This is the front section of the floor in a walk-in robot cell. From the cell's front left corner, x runs right and y back. The frame below is 80 mm tube: rails centred on x = 40, 1,255 and 2,470 and on y = 40, and a joist on y = 1,100 shared with the next floor section. The frame module ends at x = 2,510. M6 screws hold wall panels at y = 25, x = 220, 880, 1,270, 2,000 and 2,340, and at x = 25, y = 220 and 880; rack feet at x = 275, 895, 1,250 and 1,870, each at y = 170 and 820; and a tank foot at x = 2,010, y = 1,020. Where a screw lies over a tube, the tube has a 9 mm hole for its tip. A robot's base plate overlaps the rear edge, and a tool post's pad at x = 2,400, y = 610 is welded on. People of 100 kg walk here. 30 a year.

The sheet must bridge open fields of 1,135 x 980 mm and also hold threads. Both point to 6 mm S235. A person in the middle of a field bends it by about 3 mm, taking the edges as simply supported; at 4 mm it would be about twice as much, even though so thin a sheet also begins to carry by stretching. Six millimetres also gives six full turns of M6, so walls and racks screw straight in without nuts underneath.

It is one laser-cut rectangle, 2,510 x 1,100 mm and about 130 kg. The rear edge ends on the joist's centre line, which leaves the next section 40 mm to weld to. The right edge ends flush with the module, so the cell can part there.

All 16 screw positions are cut with the outline. Racks, tank and walls then find their places without marking out on site.

The part in CadQuery (millimetres):

```python
"""Front floor."""

import cadquery as cq

FLOOR_T = 6
SPLIT_X = 2510
JOIST_Y = (1100, 2110)
POST = 100
WIDE_STRIP = 150
NARROW_STRIP = 100
FLANGE = 50
WINDOWS = (900, 970, 1180)
END_HOLE = 120
BEAM = 40
TAB_HOLE = 45
TANK_AT = (2330, 1375)
TANK = (610, 770, 265)
RACKS_X = (585, 1560)
RACK_Y = 495
RACK = (740, 680, 453)
RACK_TUBE = 30
FIXING_D = 6


def end_holes(start, width):
    """Positions along the wall of the two fixings of a bay."""
    return [start + END_HOLE, start + width - END_HOLE]


# Window bays along the front wall; the third one runs on past the split
second_window = POST + WINDOWS[0] + WIDE_STRIP
third_window = second_window + WINDOWS[1] + NARROW_STRIP
front_x = end_holes(POST, WINDOWS[0]) + end_holes(second_window, WINDOWS[1]) + [third_window + END_HOLE]
wall_holes = [(x, FLANGE / 2) for x in front_x]

# Window bay of the left wall
wall_holes += [(FLANGE / 2, y) for y in end_holes(POST, WINDOWS[0])]

# Foot tabs of the racks point inward
rack_dx = (RACK[0] - RACK_TUBE) / 2 - TAB_HOLE
rack_dy = (RACK[1] - RACK_TUBE) / 2
rack_holes = [(x + sx * rack_dx, RACK_Y + sy * rack_dy) for x in RACKS_X for sx in (1, -1) for sy in (1, -1)]

# Foot tabs of the tank stand point outward; one stands on this floor
tank_hole = (TANK_AT[0] - (TANK[0] - BEAM - 20) / 2 - TAB_HOLE, TANK_AT[1] - (TANK[1] - BEAM - 20) / 2)

result = (
    cq.Workplane("XY")
    .rect(SPLIT_X, JOIST_Y[0], centered=False)
    .extrude(-FLOOR_T)
    .pushPoints(wall_holes + rack_holes + [tank_hole])
    .hole(FIXING_D)
)
```
